We need the turning neck of a service robot: it carries the head, is driven by a gear, and leads the head's cables up from the body.

Heights are from the upper bearing's top face. The two bearings, 20 × 32 × 7 mm, occupy 0 to −7 and −33 to −40. The drive gear must lie at 8 to 16; it has a 23 mm bore and four holes for M4 on a 31 mm circle, and is screwed on from below. The head's base plate rests at 140, with the same bore and holes. Above the gear, which is 92 mm across, the shaft passes openings of 46 mm in covers that come off before it. Two cables go through it, and one already carries a plug of 12 × 6.5 mm.

The head turns 60° each way, with 5 Nm at most. Someone may lean on it with 100 N, 220 mm above the upper bearing. The shaft must lift out upward once a single fastener below is removed. Ten robots a year.

The plug sets the bore: its diagonal is √(12² + 6.5²) = 13.6 mm, so the shaft is hollow at 14 mm. Around that bore, the 20 mm journal is the weakest section. Leaning gives 100 N × 220 mm = 22 Nm, or 37 MPa, which 6061-T6 bears easily. A steel shaft would only add weight.

All seats are turned about one axis. The journals end at a 23 mm step that rests on the upper bearing, and a groove under the lower bearing takes a circlip. Journals of 20.01 mm would sit 0.01 to 0.02 mm tight in both bearings, and hold the shaft even without the clip. So they are finished to 19.97 to 19.99 mm, which slides in bearing bores of 19.99 to 20 mm: with the clip off, the shaft lifts out.

The same 23 mm step centres the gear, which is screwed up against a 40 mm shoulder at height 16. From there to the head the shaft stays 40 mm thick. That gives room for four M4 threads on 31 mm at each end, and clears the 46 mm openings by 3 mm all round. A pilot 4 mm high centres the head's base.

CAD program (CadQuery, mm):

```python
"""Neck shaft. z is the height above the floor; the upper bearing's top face lies at 980."""

import cadquery as cq

SLIDE = 0.02  # the journals slide in their bearings: 19.97 to 19.99, drawn at the middle
PLATE = 10
TOP_Z = 970
NECK_BEARING = (20, 32, 7)
NECK_D = 40
NECK_BORE = 14
NECK_CIRCLE = 31
HOUSING_LENGTH = 40
GEAR_W = 8
PAN_GEAR_Z = 988
YOKE_Z = 1120
METRIC = {2: (0.4, 2.4, 3.8), 2.5: (0.45, 2.9, 4.5), 3: (0.5, 3.4, 5.5), 4: (0.7, 4.5, 7), 5: (0.8, 5.5, 8.5), 6: (1, 6.6, 10), 8: (1.25, 9, 13), 10: (1.5, 11, 16)}


def tap(z, way, m, depth):
    """Four blind tapped holes on the neck circle, from the level z up (way 1) or down (way -1)."""
    spots = cq.Workplane("XY", origin=(0, 0, z)).polarArray(NECK_CIRCLE / 2, 45, 360, 4)
    thread = spots.circle(m / 2).extrude(way * depth)
    core = spots.circle((m - METRIC[m][0]) / 2).extrude(way * (depth + 2 * METRIC[m][0]))
    return thread.union(core)


CLIP_Z, GEAR_BORE = TOP_Z + PLATE - HOUSING_LENGTH, 23

journal, pilot, shoulder = NECK_BEARING[0] - SLIDE, GEAR_BORE - 0.04, PAN_GEAR_Z + GEAR_W
bottom, top = CLIP_Z - 4, YOKE_Z + 4

# The half section, with its chamfers
section = [
    (journal / 2 - 0.5, bottom), (journal / 2, bottom + 0.5),
    (journal / 2, CLIP_Z - 1.3), (19 / 2, CLIP_Z - 1.3), (19 / 2, CLIP_Z), (journal / 2, CLIP_Z),  # DIN 471 groove
    (journal / 2, TOP_Z + PLATE),
    (pilot / 2 - 0.3, TOP_Z + PLATE), (pilot / 2, TOP_Z + PLATE + 0.3),
    (pilot / 2, shoulder),
    (NECK_D / 2 - 0.5, shoulder), (NECK_D / 2, shoulder + 0.5),
    (NECK_D / 2, YOKE_Z - 0.5), (NECK_D / 2 - 0.5, YOKE_Z),
    (pilot / 2, YOKE_Z),
    (pilot / 2, top - 0.5), (pilot / 2 - 0.5, top),
    (NECK_BORE / 2 + 1, top), (NECK_BORE / 2, top - 1),
    (NECK_BORE / 2, bottom + 1), (NECK_BORE / 2 + 1, bottom),
]

result = (
    cq.Workplane("XZ")
    .polyline(section)
    .close()
    .revolve(360, (0, 0, 0), (0, 1, 0))
    .cut(tap(shoulder, 1, 4, 9))
    .cut(tap(YOKE_Z, -1, 4, 9))
)
```
